This crank lets a compressed spring, and not the operator's hand, set the speed of a switch: it turns freely on a shaft's 9.9 mm pilot and holds a hardened pin, 8.03 mm at its seat, parallel to the shaft at a radius of 22 mm. The spring loads the pin with up to 540 N (30 mm at 18 N/mm), 1.3 mm beyond the crank's inner face, while another cam pushes the pin's other end; the crank swings 126 degrees and back about ten times a day, and the pin must never work loose. Between that cam and a bearing boss there is 6.4 mm along the shaft, and 3,000 cranks are needed a year.

Everything here depends on two parallel holes 22 mm apart, one free and one tight. I laser-cut the crank from quenched and tempered 42CrMo4 plate, then drill and ream both holes in one jig. The strength is already in the plate, so no later hardening can move the holes, and the pin is pressed into tough steel and not into a brittle case.

The pilot hole is 10 mm, 0.1 mm over the shaft, so the crank can run ahead of the hand once the spring takes over. The pin's hole is 8 mm, which gives 0.03 mm of interference.

Since the spring pushes outside the crank's own plane, it tries to tip it. At 6 mm thick the crank nearly fills the 6.4 mm space, and 0.1 mm of play lets it lean by about 1 degree; at 3 mm it would lean by almost 2.

A plain link 18 mm wide leaves 4 mm of steel round the pilot and 5 mm round the pin. Zinc plating keeps off rust.

The part in build123d (millimetres):

```python
"""Spring cam."""

from math import atan2, cos, degrees, radians, sin
from build123d import *

PILOT_D = 10
PIVOT = Vector(24, -100)
SPRING_CAM_T = 6
CRANK = 22
PIN_D = 8
DEAD_CENTRE = 84
PIN_OFF = degrees(atan2(PIVOT.Y, PIVOT.X)) - DEAD_CENTRE


def polar(r, angle):
    return Vector(r * cos(radians(angle)), r * sin(radians(angle)))


PIN_AT = polar(CRANK, PIN_OFF)
CUT = Mode.SUBTRACT


def disc(at, d):
    return Face(Wire.make_circle(d / 2, Plane(Vector(at))))


def pad(face, z0, z1, draft=0, mode=Mode.ADD):
    """Extrudes a face from z0 to z1, narrowing by the draft."""
    face = face.moved(Pos(0, 0, z0))
    return extrude(face if z1 > z0 else -face, abs(z1 - z0), taper=draft, mode=mode)


def holes(places, d, z0=-10, z1=10):
    for place in places:
        pad(disc(place, d), z0, z1, mode=CUT)


drilled = True

with BuildPart() as p:  # the toggle spring's crank
    with BuildSketch():
        SlotCenterPoint(PIN_AT / 2, PIN_AT, 18)
    extrude(amount=SPRING_CAM_T)
    if drilled:
        holes([(0, 0)], PILOT_D)
        holes([PIN_AT], PIN_D)

result = p.part
```
